The box holds a vacuum cleaner's dust bag inside a floor robot. Datum: the air valve's axis, at the top of two rest pads; x forward, y left, mm.
- Air leaves down into the valve: a 25.2 socket from 5 to 25 below, with an O-ring at 11. Air bore 21.
- Dust arrives in a 25 pipe, to be bonded in, at x 68, y −105.
- Inside: a bag 125 x 186 x 181, pushed over that pipe, and a filter 60 across and 22 high over the outlet.
- Above: a deck, underside 227 up, with an opening of 147 x 208 centred at x 24.5, y −30. The deck is fitted after the box.
- A foam-edged lid plugs into the mouth. Pulling it must not lift the box.
- A tank stands 52 behind, up to 215 high; a bulkhead 105 ahead.
- Vacuum: 15 kPa when clogged.
- 2,000 yearly.

Sockets, pipe seat and airtight walls in one piece mean a moulding: ABS, 3 mm walls, 1 degree of taper, opening upward.

- **Size:** 141 x 202 mm at the rim and 226 mm high, which takes the bag and just passes under the deck.
- **Rim:** a flange stands 7 mm out all round. It laps 4 mm under the deck's opening, so the deck holds the box down when the lid is pulled.
- **Outlet:** a 25 mm spigot reaches 23 mm down, past the O-ring. It also rises inside to carry the filter.
- **Inlet:** a collar 33 mm high grips the pipe for bonding. The bag rests on its top, 8 mm over the filter, so air can reach the outlet.

The clogged case sizes the wall. For a panel 196 mm wide and 223 mm high, 0.36 x 0.015 x 196² / 3² gives about 23 MPa, a little over half of what ABS bears. That counts all four edges as held, but the mouth's edge has only the flange and the lid's foam. Without help from either, the wall there bends as a strip held at its ends: 0.5 x 0.015 x 196² / 3² gives 32 MPa, about three quarters of what ABS bears. It still holds, with less to spare. It will bow by some millimetres. Inside corners have 1.5 mm radii.

The model, in FreeCAD:

```python
"""Dust box. The brief's datum, on the valve's axis at the top of the pads, lies at (100, 30, 255) here."""

import math

import FreeCAD as App
import Part
from FreeCAD import Vector

Z = Vector(0, 0, 1)
CORNER = 1.5


def turned(profile, at):
    """A body of revolution from its (radius, height) outline."""
    points = [Vector(at.x + r, at.y, z) for r, z in profile]
    face = Part.Face(Part.makePolygon(points + points[:1]))
    return face.revolve(Vector(at.x, at.y, 0), Z, 360)


SHEET = 2
SHELF_Z = 250
DECK_Z = 482
SHELF_TOP = SHELF_Z + SHEET
HOOD_TOP = 83
DRY_PORT, PIPE_D, PIPE_BORE = Vector(168, -7, HOOD_TOP), 25, 21
PAD = 3
TANK_Z = (SHELF_TOP + PAD, 470)
RISER_Z = (226, 452)
DRY_RISER = Vector(DRY_PORT.x, -75, RISER_Z[0] + 6)  # the foot of the pipe that brings the dust
FAN = Vector(100, 0, 197)
DIVERTER = Vector(FAN.x, 30, SHELF_Z)
DUST_BOX, DUST_WALL, DUST_FLANGE = (54, 195, 101, TANK_Z[0], DECK_Z - 1), 3, 7  # rear, front, half width at the rim, bottom, top; the flange lies under the deck


def dust_rim(z, inset=0):
    rear, front, half, _, _ = DUST_BOX
    radius = 20 - inset
    u0, u1, v = rear + 20, front - 20, half - 20
    centres = [(u1, v), (u0, v), (u0, -v), (u1, -v)]
    arcs = [Part.makeCircle(radius, Vector(x, y, z), Z, 90 * i, 90 * i + 90) for i, (x, y) in enumerate(centres)]
    edges = []
    for arc, following in zip(arcs, arcs[1:] + arcs[:1]):
        edges += [arc, Part.makeLine(arc.Vertexes[-1].Point, following.Vertexes[0].Point)]
    return Part.Wire(edges)


DUST_OUTLET, BAG_Z = (232, 272), 288  # the spigot under the filter; the bag's floor, on the standpipe's collar


def dust_room(inset):
    low, high = DUST_BOX[3:]
    floor = low + inset
    draft = (high - floor) * math.tan(math.radians(1))
    room = Part.makeLoft([dust_rim(floor, inset + draft), dust_rim(high, inset)], True, True)
    edges = [e for e in room.Edges if abs(e.CenterOfMass.z - floor) < 0.01]
    return room.makeFillet(CORNER + DUST_WALL - inset, edges)


def inside_corners(body):
    """The edges under the flange and those around the pipes, on both sides of the floor."""
    rear, front, half, low, high = DUST_BOX
    edges = []
    for e in body.Edges:
        z = e.CenterOfMass.z
        if abs(z - (high - DUST_WALL)) < 0.01:
            if all(rear < v.X < front and abs(v.Y) < half for v in e.Vertexes):
                edges.append(e)
        elif min(abs(z - low), abs(z - low - DUST_WALL)) < 0.01:
            if len(e.Vertexes) == 1 and isinstance(e.Curve, Part.Circle):
                edges.append(e)
    return edges


(low, high), (z0, z1), pipe = DUST_BOX[3:], DUST_OUTLET, PIPE_D / 2
inlet, outlet = DRY_RISER, DIVERTER

flange = Part.Face(dust_rim(high - DUST_WALL, -DUST_FLANGE)).extrude(Vector(0, 0, DUST_WALL))
box = dust_room(0).fuse(flange).removeSplitter()
box = box.cut(dust_room(DUST_WALL))
spigot = turned([(0, z0), (pipe - 0.3, z0), (pipe, low), (pipe, low + DUST_WALL), (pipe - 0.45, z1), (0, z1)], outlet)
collar = turned([(0, low), (pipe + 2.7, low), (pipe + 2.3, BAG_Z), (0, BAG_Z)], inlet)
box = box.fuse(spigot).fuse(collar).removeSplitter()
box = box.makeFillet(CORNER, inside_corners(box))
box = box.cut(turned([(0, z0), (PIPE_BORE / 2 + 0.1, z0), (PIPE_BORE / 2 - 0.2, low + DUST_WALL / 2), (PIPE_BORE / 2 + 0.2, z1), (0, z1)], outlet))
box = box.cut(turned([(0, low), (pipe + 0.05, low), (pipe + 0.05, low + 1), (pipe + 0.35, BAG_Z), (0, BAG_Z)], inlet))

result = box.removeSplitter()
Part.show(result)
```
